A rolled aluminium channel is closed into a hoop by a butt weld, and its 2 mm wall needs support behind the weld's root. Your part does that, one per hoop, 200 a year.

Take the seam's middle as datum. The part lies on the outside of the wall, which is curved to 240 mm radius there. The channel is 40 mm wide between its rims, with 2 mm radii in the corners. Rivet heads 8 mm across stand about 38 mm either side of the seam. The part stays in place for good, is welded in and sealed round, and is anodised with the hoop. It carries no load of its own beyond the seam's share.

The strip has to take the weld's heat without burning through, so I make it 2.5 mm thick, a little more than the wall. 5052-H32 aluminium welds well to the channel and can go through the same anodising bath.

It is 28 mm long across the channel, which leaves 6 mm to each rim, clear of the corner radii and with room to seal the ends. Its 12 mm width covers 6 mm on each side of the seam and stays far from the rivets.

On a 240 mm radius, a flat strip that wide stands off by only 6² / (2 × 240) = 0.08 mm at its edges. So it needs no bending: it is laser cut, with 1.5 mm corner radii, and used flat.

The part in CadQuery (millimetres):

```python
"""Backing strip. It lies in the ring's channel, across the seam, and carries the weld's root."""

import cadquery as cq

SHEET = 2.5
BACKING_L, BACKING_W = 28, 12  # the strip behind that weld
BRACKET_CORNER_R = 1.5

strip = (
    cq.Workplane("XY")
    .rect(BACKING_L, BACKING_W)
    .extrude(SHEET)
    .edges("|Z")
    .fillet(BRACKET_CORNER_R)
)

result = strip
```
